At the back of a server, the last fan of each card tunnel stands outside the rear panel and needs a housing. Datum: the fan's axis on the panel's rear face; x across, z up, y rearward, in mm.

- Fan: 80 x 80 x 38, blowing rearward, held by rubber mounts in 4.4 holes, 71.5 apart.
- The panel has a round opening on the axis, and M3 threads at x ±57, z 0.
- The fan's lead ends in an in-line plug of 7.2 x 11 x 16 that must lie beside the fan. The lead enters the panel between x -48 and -37, z -34 and -22; on the server's other side this is mirrored, and the same part has to serve.
- Room: z ±43, and up to 50 rearward.
- Guard the blades against a 12 mm test finger, with at least 2,500 mm² open over the blades, outside the 40 mm hub.
- The fan must come off from outside.
- 6,000 a year.

The hood is a five-sided box of 1 mm galvanised sheet, punched and folded, with a flange on each side for one M3 screw. Two screws free hood and fan together from outside.

It is 40 mm deep. The fan sits against the inside of the back, and 1 mm remains between it and the panel. At 102 mm wide, the box leaves 10 mm on either side of the fan. One side takes the plug, and because the box is symmetrical the same part fits left and right. Its height of 84 mm stays within the room given.

The guard is punched into the back: three rings of openings 7.8 mm wide, which stop the 12 mm finger, divided by four spokes 2 mm wide. The two outer rings open about 2,830 mm² over the blades. The inner ring and the solid disc in the middle lie over the fan's hub, where no air passes.

The model, in FreeCAD:

```python
"""Fan hood."""

import FreeCAD as App
import Part
from FreeCAD import Vector

T, R = 1.0, 1.0
CLEAR_D = 3.3
FAN = 80
FAN_HOLE_D = 4.4
FAN_HOLES = [(a * 35.75, b * 35.75) for a in (-1, 1) for b in (-1, 1)]
HOOD_W = 102
HOOD_H = 84
HOOD_DEEP = 40
HOOD_SCREWS = [(-57, 0), (57, 0)]
Y_AXIS = Vector(0, 1, 0)


def fan_guard(rings):
    """Three rings of openings between four spokes, and the holes for the fan's mounts."""
    front = HOOD_DEEP - T
    openings = [
        Part.makeCylinder(FAN_HOLE_D / 2, T, Vector(px, front, pz), Y_AXIS)
        for px, pz in FAN_HOLES
    ]
    center = Vector(0, front, 0)
    for outer, inner in rings:
        ring = Part.makeCylinder(outer, T, center, Y_AXIS).cut(
            Part.makeCylinder(inner, T, center, Y_AXIS)
        )
        for w, h in ((FAN, 2), (2, FAN)):
            ring = ring.cut(Part.makeBox(w, T, h, Vector(-w / 2, front, -h / 2)))
        openings.append(ring)
    return Part.makeCompound(openings)


x, y, z = HOOD_W / 2, HOOD_DEEP, HOOD_H / 2

# Back with the top and bottom walls
channel_w = HOOD_W - 4 * T


def rounded_box(deep, height, radius):
    """Box as wide as the channel, with its two long back edges rounded."""
    box = Part.makeBox(channel_w, deep, height, Vector(-channel_w / 2, 0, -height / 2))
    edges = [
        e
        for e in box.Edges
        if abs(e.CenterOfMass.x) < 0.01 and abs(e.CenterOfMass.y - deep) < 0.01
    ]
    return box.makeFillet(radius, edges)


inside = rounded_box(y - T, HOOD_H - 2 * T, R)
channel = rounded_box(y, HOOD_H, R + T).cut(inside)

# Back with the side walls and the screw flanges
flange_x = x + 10.5
profile = [
    (-flange_x, 0),
    (-x + T, 0),
    (-x + T, y - T),
    (x - T, y - T),
    (x - T, 0),
    (flange_x, 0),
    (flange_x, T),
    (x, T),
    (x, y),
    (-x, y),
    (-x, T),
    (-flange_x, T),
]


def bends(shape, *heights):
    """Picks the bend edges at the given heights, leaving out the flange ends."""
    picked = []
    for e in shape.Edges:
        c = e.CenterOfMass
        # Only the edges along Z have their middle at z = 0
        if abs(c.z) < 0.01 and abs(c.x) < x + T / 2:
            if any(abs(c.y - h) < 0.01 for h in heights):
                picked.append(e)
    return picked


hat_z = z - 3 * T
outline = Part.makePolygon([Vector(px, py, -hat_z) for px, py in profile + profile[:1]])
hat = Part.Face(outline).extrude(Vector(0, 0, 2 * hat_z))
hat = hat.makeFillet(R + T, bends(hat, 0, y))
hat = hat.makeFillet(R, bends(hat, T, y - T))

screws = Part.makeCompound(
    [Part.makeCylinder(CLEAR_D / 2, T, Vector(px, 0, pz), Y_AXIS) for px, pz in HOOD_SCREWS]
)

result = (
    channel.fuse(hat)
    .cut(fan_guard(((38.5, 30.7), (29.5, 21.7), (20.5, 12.7))))
    .cut(screws)
    .removeSplitter()
)
Part.show(result)
```
